- Leads oil from a hanging hose round a corner into a lifting cylinder's port.
- Datum: steering axis (x forward), floor (z); everything lies in one upright plane, mm.
- Cylinder elbow: cutting-ring socket for 9.525 mm tube, facing rearwards at z 98, its mouth at x 222 and its floor at x 234.
- Hose fitting: pointing down at x 120, z 200.
- Between them, a wall at x 157 to 165 with a grommet of 26 mm bore at z 98. The grommet's rim reaches back to x 155.
- Clamp for the same tube at x 120, z 150 to 180.
- Oil: relief at 18 MPa, up to 10 L/min.
- Indoors, 400 a year.

One right-angle bend connects the two ends, so this is a single length of seamless tube with no joint between its fittings. The outside is fixed at 9.525 mm by the cutting ring and the clamp.

A 1.8 mm wall leaves a 5.9 mm bore. At 18 MPa the hoop stress is 18 x 9.525 / (2 x 1.8) = 48 MPa, low for S235. At 10 L/min the oil runs at 6 m/s, which is acceptable over 200 mm.

The bend radius is 32 mm, over three tube diameters. It begins at x 152, just behind the grommet's rim, so the tube is straight through the wall and into the elbow. Above the bend, 70 mm of straight tube gives room for the clamp and 20 mm for the hose fitting. The outside is zinc-plated.

The model, in FreeCAD:

```python
"""Lift pipe. Turns the corner from the cylinder's port, so that the hose hangs straight."""

import FreeCAD as App
import Part
from FreeCAD import Vector

X = Vector(1, 0, 0)
MAST_X = 240
PORT_Y = 118
PORT_Z = 98
HOSE_X = 120
PIPE_D, PIPE_WALL, PIPE_BEND, PIPE_TOP, PIPE_START = 9.525, 1.8, 32, 200, MAST_X - 6


def rod(radius):
    """A solid rod along the pipe's centre line."""
    start = Vector(PIPE_START, PORT_Y, PORT_Z)
    bend_start = Vector(HOSE_X + PIPE_BEND, PORT_Y, PORT_Z)
    bend_end = Vector(HOSE_X, PORT_Y, PORT_Z + PIPE_BEND)
    centre = Vector(HOSE_X + PIPE_BEND, PORT_Y, PORT_Z + PIPE_BEND)
    level = Part.makeCylinder(radius, PIPE_START - bend_start.x, start, -X)
    section = Part.Face(Part.Wire(Part.makeCircle(radius, bend_start, X)))
    bend = section.revolve(centre, Vector(0, 1, 0), 90)
    upright = Part.makeCylinder(radius, PIPE_TOP - bend_end.z, bend_end)
    return level.multiFuse([bend, upright]).removeSplitter()


pipe = rod(PIPE_D / 2).cut(rod(PIPE_D / 2 - PIPE_WALL))

result = pipe
Part.show(result)
```
